Inner segment of a robot finger. Datum is the root axis; z runs to the tip axis, and −x is the gripping side.

- Root: 4 mm pivots from both sides, in flanged bushes of 5.52 mm outside diameter with 0.4 mm flanges. The yoke's ears stand 27 mm apart; side play 0.2 mm in all.
- Fingertip: 3 mm axle at z 43.5; 19.8 mm wide over its bushes. Its heel sweeps a 13.3 mm radius.
- Crank: 3 mm axle at x −21.5, z 2.5. Crank and two rod ends fill 19.8 mm along it.
- Both axles slide in from the side and are held by end screws.
- Rubber pad: 22.5 × 36 mm, bonded along the line from (−28.5, 3) to (−16.8, 37).
- A linkage runs inside from crank to fingertip.
- Loads: 360 N on the pad; 130 N from each rod; about 100 N along the crank's axle when the finger leans sideways, which one side alone passes to the yoke.
- Make 30 a year.

Three axes must stay parallel across a hollow part, so I make it in one piece from 7075. All bores are reamed in line while the block is solid, and the inside is cleared last. Two bolted side plates would need setting.

The frame is 26 mm wide, which leaves 0.1 mm at each bush flange. The cheeks stand 20 mm apart, 0.2 mm more than the parts between them. Each cheek is 3 mm thick, because one alone takes the sideways force. Its window saves weight, and the corner over the crank's axle has a 5 mm radius where the cheek bends most.

A 2 mm web joins the cheeks behind the pad. With 360 N spread over it, its stress is about 360 × 20 / 8 / 24 = 38 MPa. It stops at the pad's upper end, which leaves the fingertip's heel free to swing.

The bores are 5.5 mm for the root bushes and 3 mm for the axles. The frame is anodised with its bores plugged, because a 10 µm film would close them by about 0.01 mm, and the 2.99 mm axles have no more play than that.

The model, in CadQuery:

```python
"""Finger frame.

The origin is the lower end of the pad's line, at x -28.5, z 3 from the root axis. Z runs up that line, which leans 19 degrees from the brief's z toward its +x.
"""

import cadquery as cq

SIDES = (1, -1)
SMALL_LEAD_IN = 0.15
BALL_BORE = 3
ROOT_BUSH = 5.5
SEGMENT_LENGTH, CHEEK_IN, CHEEK_THICK, WEB_THICK = 43.5, 10, 3, 2
CHEEK_OUT = CHEEK_IN + CHEEK_THICK
CRANK_AT, FRONT_AT, FRONT_SLOPE, FRONT_LENGTH = (-21.5, 2.5), (-28.5, 3), 19, 36
ROOT_EYE, TIP_EYE, CRANK_EYE, ROOT_EYE_BLEND, CRANK_EYE_BLEND = 3.9, 3.4, 3, 5, 8
CHEEK_BACK = ((-3, -1), (3.2, 0), (1.6, SEGMENT_LENGTH))
CHEEK_WINDOW = ((-22.7, 6.2), (0.2, 3.8), (-1.3, 39.7), (-13.2, 34.6))
CHEEK_GUSSET = 5  # the window's corner is rounded wide over the crank's axle, where the cheek bends most

FRONT = cq.Location((FRONT_AT[0], 0, FRONT_AT[1]), (0, FRONT_SLOPE, 0))
CHEEK = FRONT.inverse
CHEEK_HOLES = (((0, 0), ROOT_BUSH), ((0, SEGMENT_LENGTH), BALL_BORE), (CRANK_AT, BALL_BORE))


def position(frame, x, y, z):
    """Where a point given in a frame lies."""
    return (frame * cq.Location((x, y, z))).toTuple()[0]


def polygon(*points):
    return cq.Sketch().face(cq.Wire.makePolygon([cq.Vector(*p) for p in points], close=True))


def nearest(*points):
    picks = [cq.selectors.NearestToPointSelector(p) for p in points]
    return sum(picks[1:], picks[0])


def corners(*points):
    return nearest(*[(*p, 0) for p in points])


end_x, _, end_z = position(FRONT, 0, 0, FRONT_LENGTH)
end = (end_x, end_z)

outline = (
    polygon(FRONT_AT, *CHEEK_BACK, (0, SEGMENT_LENGTH + 1), end)
    .vertices(corners(FRONT_AT, end))
    .fillet(0.8)
    .reset()
)
for centre, radius in (((0, 0), ROOT_EYE), ((0, SEGMENT_LENGTH), TIP_EYE), (CRANK_AT, CRANK_EYE)):
    outline = outline.push([centre]).circle(radius).reset()
outline = outline.clean().vertices(corners((ROOT_EYE, ROOT_EYE))).fillet(ROOT_EYE_BLEND).reset()

window = (
    polygon(*CHEEK_WINDOW)
    .vertices(corners(*CHEEK_WINDOW[1:]))
    .fillet(1.6)
    .reset()
    .vertices(corners(CHEEK_WINDOW[0]))
    .fillet(CHEEK_GUSSET)
    .reset()
)

cheek_plane = cq.Plane(CHEEK * cq.Location(cq.Plane.named("XZ")))
frame = cq.Workplane(cheek_plane).workplane(offset=-CHEEK_OUT).placeSketch(outline).extrude(2 * CHEEK_OUT)
frame = frame.cut(
    cq.Workplane(cheek_plane).workplane(offset=-CHEEK_OUT).placeSketch(window).extrude(2 * CHEEK_OUT)
)

blends = [position(CHEEK, CRANK_AT[0] + s * CRANK_EYE, 0, CRANK_AT[1] - 1) for s in SIDES]
frame = frame.edges("|Y").edges(nearest(*blends)).fillet(CRANK_EYE_BLEND)

frame = frame.cut(
    cq.Workplane("YZ")
    .workplane(offset=WEB_THICK)
    .center(0, FRONT_LENGTH / 2)
    .rect(2 * CHEEK_IN, 3 * FRONT_LENGTH)
    .extrude(SEGMENT_LENGTH)
)

heel_room = (
    cq.Workplane("YZ")
    .center(0, 1.5 * FRONT_LENGTH)
    .rect(2 * CHEEK_IN, FRONT_LENGTH)
    .extrude(WEB_THICK)
    .faces("<Z")
    .edges("|X")
    .fillet(1.6)
)
frame = frame.cut(heel_room)

for (x, z), d in CHEEK_HOLES:
    for s in SIDES:
        mouth = cq.Plane(origin=position(CHEEK, x, s * CHEEK_OUT, z), xDir=(1, 0, 0), normal=(0, s, 0))
        frame = (
            frame.copyWorkplane(cq.Workplane(mouth))
            .pushPoints([(0, 0)])
            .cskHole(d, d + 2 * SMALL_LEAD_IN, 90, depth=CHEEK_THICK)
        )

result = frame
```
